- Job: hold the two side frames of a bench welding positioner at a fixed distance, low down near the feet.
- Neighbours: two steel side plates, each 4 mm thick, with inner faces 352 mm apart. Each has a 9 mm hole on the part's axis for an M8 x 20 screw with a 1.6 mm washer, put in from outside.
- The distance sets the end play of a tilting cradle, 0.2 mm a side, so length and square ends matter.
- Load: users will lift the machine by it. Take the whole 28 kg hanging at mid-length.
- Environment: workshop air, weld spatter, knocks in transport.
- Quantity: 2,000 a year.

The part is a spacer with a thread in each end, so it starts as round S235 bar and needs only facing and tapping in a lathe. Facing gives the 352 mm length and the square ends that the cradle's end play depends on.

The lifting load bends the rod. With 275 N in the middle of 352 mm, the bending moment is 24 N m. On a 16 mm bar that gives 24,200 / 402 = 60 MPa, about a quarter of the steel's yield. The same diameter leaves 4 mm of wall round the M8 thread.

The screw passes 1.6 mm of washer and 4 mm of plate, so 14.4 mm of it enters the rod. The thread is 18 mm deep and the hole is drilled to 23 mm, so the screw clamps before it bottoms. Both rims have a 0.5 mm chamfer. The rod is blackened.

CAD program (CadQuery, mm):

```python
"""Tie rod."""

import math
import cadquery as cq

THREAD = {3: (0.5, 2.5, 3.4), 4: (0.7, 3.3, 4.5), 5: (0.8, 4.2, 5.5), 6: (1, 5, 6.6), 8: (1.25, 6.8, 9)}
LEAD_IN = 0.5
PLATE_X = 176
ROD_D = 16
ROD_TAP = (8, 18, 23)  # thread, its depth, drilled depth


def tapped(d, depth, drilled):
    """A blind tapped hole that runs from the origin along -z."""
    core = THREAD[d][1] / 2
    tip = drilled + core * math.tan(math.radians(20))
    return (
        cq.Workplane("XZ")
        .polyline([(0, 0), (d / 2, 0), (d / 2, -depth), (core, -depth), (core, -drilled), (0, -tip)])
        .close()
        .revolve(360, (0, 0), (0, 1))
    )


d = ROD_D
length = 2 * PLATE_X
tap = ROD_TAP

bar = (
    cq.Workplane("XY")
    .circle(d / 2)
    .extrude(length)
    .edges("%CIRCLE")
    .chamfer(LEAD_IN)
    .cut(tapped(*tap).translate((0, 0, length)))
    .cut(tapped(*tap).rotate((0, 0, 0), (1, 0, 0), 180))
)

result = bar
```
